A plastic food-chopper bowl slides about on a wet worktop unless its foot grips. Design the tread that goes into the foot.

- The bowl is clear ABS and is finished before the tread is added.
- Its underside has a round groove, 107 mm inside diameter, 114 mm outside and 2.8 mm deep, between two lips that end level.
- The lips must stay at least 1 mm off the worktop.
- The user presses down with up to 100 N while the other hand pulls sideways.
- The tread must not come out in washing or trap juice behind it.
- 500,000 a year, at the lowest cost for assembly.

A loose ring would need gluing or stretching into place, and water would creep behind it. I mould it straight into the groove, with the bowl as the insert, in a TPE grade that bonds to ABS. It then fills the full 3.5 × 2.8 mm section, and no assembly step is left.

It stands 1.2 mm proud of the lips. Both flanks slope in toward the tread, which releases the ring from the mould and keeps its edge from catching. The edges are rounded to 0.6 mm, which leaves a flat about 1.3 mm wide at 55 mm radius. Under 100 N that flat bears 100 / (2π × 55 × 1.3) = 0.22 MPa, which a soft grade takes without letting the lips down.

The part in FreeCAD (millimetres):

```python
"""Base ring."""

import FreeCAD as App
import Part
from FreeCAD import Vector

floor_z = 4
foot_r, foot_z, foot_lip = 58.3, 1.2, 1.3
ring_w = 3.5  # the ring is moulded into a groove in the foot
ring_r = foot_r - foot_lip

inner, outer = ring_r - ring_w, ring_r
profile = Part.makePolygon([
    Vector(inner, 0, floor_z),
    Vector(inner, 0, foot_z),
    Vector(inner + 0.5, 0, 0),
    Vector(outer - 1, 0, 0),
    Vector(outer, 0, foot_z),
    Vector(outer, 0, floor_z),
    Vector(inner, 0, floor_z),
])
ring = Part.Face(profile).revolve(Vector(0, 0, 0), Vector(0, 0, 1), 360)
bottom = min(ring.Faces, key=lambda f: f.CenterOfMass.z)
ring = ring.makeFillet(0.6, bottom.Edges)

result = ring
Part.show(result)
```
